Each rotor arm of a spraying drone folds sideways by hand. Please design the fixed half of that joint. Datum: the plane where the halves butt, on the arm's axis, outward positive.

Inboard, a fork offers a 30 mm bore from -32 to -76, with a 22 mm cable way behind it. An M4 screw enters at -42, on the pivot's side. The fork's neck is 36 mm across.

Outboard, the moving half is 39.5 mm across with an 18 mm cable way. Its single knuckle is 12 mm wide with a 5 mm radius. On either side of that, from 7 mm off the axis, its face is recessed 6.26 mm for the fixed half's knuckles. A 4 x 22 mm spring pin lies across the arm in the butt plane, 14.5 mm off the axis. Travel is 0 to 100°.

A locking sleeve, M42 x 2 inside with a 39.84 mm core, has its thread from -26 to -12 when home. It draws the halves together with 750 N and must slide off outward.

The rotor lifts with 118 N, 384 mm out. Leads in 10.5 mm braid pass through. Fertiliser spray. 480 a year.

The bending is 118 × 0.384 = 45 N m at the butt face and 118 × 0.416 = 49 N m at the fork's mouth. There the spigot is 30 mm outside and 20 mm inside, so it sees about 23 MPa.

I turn it from 7075-T6 bar, because the thread and the thin walls round the pivot pin want a strong alloy. Those walls are 3 mm at the knuckles' round ends; toward the barrel's outside they thin from 2.3 mm at the slot to nothing at the pin's ends. The part is anodised against the fertiliser spray. The spigot is 29.96 mm for a bonded fit, with a tapped M4 hole that backs the glue.

The M42 × 2 thread runs from -29 to -13. Ahead of it the barrel drops to 39.5 mm, so the unscrewed sleeve slides off over it.

Two knuckles stand out from the butt face, either side of a milled slot 12.2 mm wide. This gives the other knuckle 0.2 mm of play. The slot is 6.26 mm deep, room for that knuckle to swing to 100°. The pin hole is reamed through both. The 18 mm cable way has a 1 mm chamfer, but the slot cuts it away on the pivot's side, just where the braid bends as the arm folds. Left plain, the slot's floor would meet the way there in a sharp edge, 6.26 mm down. So the slot's floor and sides are rounded to 1 mm where they open into the way, and the chamfer's two cut ends are deburred by hand.

The part in build123d (millimetres):

```python
"""Hinge stub."""

import math
from build123d import *

FOLD_U, FOLD_V = 98, 14.5   # butt plane from the fork's centre, and pivot from the arm's axis
FOLD_ANGLE = 100
ARM_D = 30
NECK_D, NECK_END, STUB_SEAT, NECK_SCREW = 36, 66, 22, 56
BARREL_D, WAY_D, WAY_MOUTH, STUB_WAY_D = 39.5, 18, 1, 20
LOCK_D = 42
STUB_THREAD = (-29, -13)
KNUCKLE_R, KNUCKLE_W, KNUCKLE_PLAY, KNUCKLE_ROOM = 5, 12, 0.2, 7
PIN_D = 4
KNUCKLE_DEPTH = round((BARREL_D / 2 - FOLD_V) * math.tan(math.radians(FOLD_ANGLE / 2)), 2)
BOTTOM, TOP = (Align.CENTER, Align.CENTER, Align.MIN), (Align.CENTER, Align.CENTER, Align.MAX)
X_WAY = Rot(0, 90, 0)


def section(points):
    """Half the section of a round piece, from (radius, height) points."""
    return Face(Wire.make_polygon([(r, 0, z) for r, z in points]))


def across(d, z, angle):
    """A place on the outside of a round piece, z outward."""
    return Rot(0, 0, angle) * Pos(d / 2, 0, z) * X_WAY


STUB_OUTSIDE = [(ARM_D / 2 - 0.82, STUB_SEAT - FOLD_U), (ARM_D / 2 - 0.02, STUB_SEAT - FOLD_U + 0.8), (ARM_D / 2 - 0.02, NECK_END - FOLD_U), (NECK_D / 2, NECK_END - FOLD_U), (NECK_D / 2, STUB_THREAD[0]),
                (LOCK_D / 2 - 1.25, STUB_THREAD[0]), (LOCK_D / 2, STUB_THREAD[0] + 1.25), (LOCK_D / 2, STUB_THREAD[1] - 1.25), (BARREL_D / 2, STUB_THREAD[1])]
STUB_WAY_END = NECK_END - FOLD_U
STUB_SCREW = across(ARM_D, NECK_SCREW - FOLD_U, 90)


def knuckle(way):
    """The round end that carries the pivot pin, standing out from a butt face."""
    with BuildPart() as lug:
        with Locations((0, FOLD_V, 0)):
            Cylinder(KNUCKLE_R, BARREL_D, rotation=(0, 90, 0))
        Cylinder(BARREL_D / 2, KNUCKLE_R + 1, align=BOTTOM if way > 0 else TOP, mode=Mode.INTERSECT)
    return lug.part


lug = knuckle(1)
with BuildPart() as slot:   # for the other half's knuckle; rounded where it opens into the cable way, as the braid bends there
    with BuildSketch(Plane.XY.offset(-KNUCKLE_DEPTH - 2)) as opening:
        with Locations((0, KNUCKLE_ROOM - 3)):
            Rectangle(KNUCKLE_W + KNUCKLE_PLAY, BARREL_D, align=(Align.CENTER, Align.MIN))
        Circle(WAY_D / 2 - 0.04)   # this and the sill start just inside the way, so that the rounds cross its wall
        fillet(opening.vertices().filter_by_position(Axis.Y, 1, WAY_D / 2), WAY_MOUTH)
    extrude(amount=KNUCKLE_DEPTH + 2 + KNUCKLE_R + 1)
    with BuildSketch(Plane.XZ) as sill:   # what stays under the slot's floor
        Polygon((WAY_D / 2 - 0.02, -KNUCKLE_DEPTH), (2 * BARREL_D, -KNUCKLE_DEPTH), (2 * BARREL_D, -KNUCKLE_DEPTH - 3), (WAY_D / 2 - 0.02, -KNUCKLE_DEPTH - 3), align=None)
        fillet(sill.vertices().sort_by_distance((WAY_D / 2, -KNUCKLE_DEPTH))[0], WAY_MOUTH)
    revolve(axis=Axis.Z, mode=Mode.SUBTRACT)
with BuildPart() as stub:
    revolve(section([*STUB_OUTSIDE, (BARREL_D / 2, 0), (WAY_D / 2 + WAY_MOUTH, 0), (WAY_D / 2, -WAY_MOUTH), (WAY_D / 2, STUB_WAY_END), (STUB_WAY_D / 2, STUB_WAY_END), (STUB_WAY_D / 2, STUB_SEAT - FOLD_U)]), Axis.Z)
    add(lug)
    add(slot.part, mode=Mode.SUBTRACT)
    with Locations(Pos(BARREL_D / 2, FOLD_V, 0) * X_WAY):
        Cylinder(PIN_D / 2, BARREL_D, align=TOP, mode=Mode.SUBTRACT)
    with Locations(STUB_SCREW):
        Cylinder(2, 7, align=TOP, mode=Mode.SUBTRACT)

result = stub.part
```
